In a roughness pick-up, the hub joins a thin stylus arm to the foil on which it rocks. Datum: the foil's bending line, at its underside; x towards the stylus, z up, mm.

- Foil: 0.05 thick, 5.8 wide, lying on the hub from x 1.2 to 4.0, under a 0.3 plate of the same outline; M1.2 screws at x 2.6, y ±1.8. The foil's front edge must set the arm's direction.
- Arm: Ø1 tube along x, axis z −3.2.
- A Ø1 coil spring presses down with 3 mN at x 6.7, z −2.0.
- Room: roof z 1.3 from x 1.2 to 5.1; then a slot 3 wide to x 9.1, roof z −1.6. Below lies a tube of 8.4 bore, centred at z −0.2.
- It swings about 1° each way. A knock that shifts it 0.3 up or down ruins the foil.
- As light as possible; under a cover, not sealed; 3,000 a year.

Weight on the arm slows the stylus, so the hub is aluminium, and 7075 because it must hold M1.2 threads only 2 mm deep. It is a few millimetres long with square shoulders, so I mill it from solid.

The foil lies on a flat seat and butts against a lip 0.8 mm thick at x 4.0. The lip, not the screws, sets the arm's direction, and the clamp plate meets the same shoulder.

Below the seat the hub narrows to 2 mm and runs forward as a tongue to x 7.6, inside the slot, where the coil spring stands on it. The arm lies in a 1.05 mm saddle that is open below, which leaves 0.05 mm for adhesive.

Two surfaces protect the foil. The lip's top ends 0.2 mm under the roof, and a foot at the rear stops about 0.2 mm above the tube's wall. A knock lands on one or the other before the foil has moved 0.3 mm.

The part in CadQuery (millimetres):

```python
"""Arm hub. Here x points away from the stylus, and the brief's datum lies at x 3.5, z 7."""

import cadquery as cq

SIDES = (-1, 1)


def mid(span):
    return (span[0] + span[1]) / 2


GLUE = 0.05
PAIR_Y = 1.8  # screws that stand side by side
ARM_D = 1
ARM_Z = 3.8
HUB_X, HUB_W, HUB_Z, TONGUE_X, TONGUE_W = (-0.5, 2.3), 5.8, (3.4, 5, 7), -4.1, 2
LIP_X = -1.3
LIP_Z = 8.1
HUB_FOOT = 2.9
PIVOT_SCREWS = [(mid(HUB_X), side * PAIR_Y) for side in SIDES]
PIVOT_TAP = 1.2

tongue = (
    cq.Workplane("XZ")
    .polyline(
        [
            (TONGUE_X, HUB_Z[0]),
            (mid(HUB_X), HUB_Z[0]),
            (mid(HUB_X), HUB_FOOT),
            (HUB_X[1], HUB_FOOT),
            (HUB_X[1], HUB_Z[1]),
            (TONGUE_X, HUB_Z[1]),
        ]
    )
    .close()
    .extrude(TONGUE_W / 2, both=True)
)

head = (
    cq.Workplane("XY", origin=(mid((LIP_X, HUB_X[1])), 0, HUB_Z[1]))
    .rect(HUB_X[1] - LIP_X, HUB_W)
    .extrude(LIP_Z - HUB_Z[1])
    .edges("|Z")
    .fillet(0.2)
)

# seat of the pivot spring
seat = (
    cq.Workplane("XY", origin=(mid(HUB_X), 0, HUB_Z[2]))
    .rect(HUB_X[1] - HUB_X[0], HUB_W)
    .extrude(LIP_Z - HUB_Z[2])
)

# saddle for the arm
saddle_r = (ARM_D + GLUE) / 2
saddle = (
    cq.Workplane("YZ", origin=(TONGUE_X, 0, 0))
    .moveTo(-saddle_r, 0)
    .lineTo(-saddle_r, ARM_Z)
    .threePointArc((0, ARM_Z + saddle_r), (saddle_r, ARM_Z))
    .lineTo(saddle_r, 0)
    .close()
    .extrude(HUB_X[1] - TONGUE_X)
)

taps = (
    cq.Workplane("XY", origin=(0, 0, HUB_Z[1]))
    .pushPoints(PIVOT_SCREWS)
    .circle(PIVOT_TAP / 2)
    .extrude(HUB_Z[2] - HUB_Z[1])
)

result = tongue.union(head).cut(seat).cut(saddle).cut(taps)
```
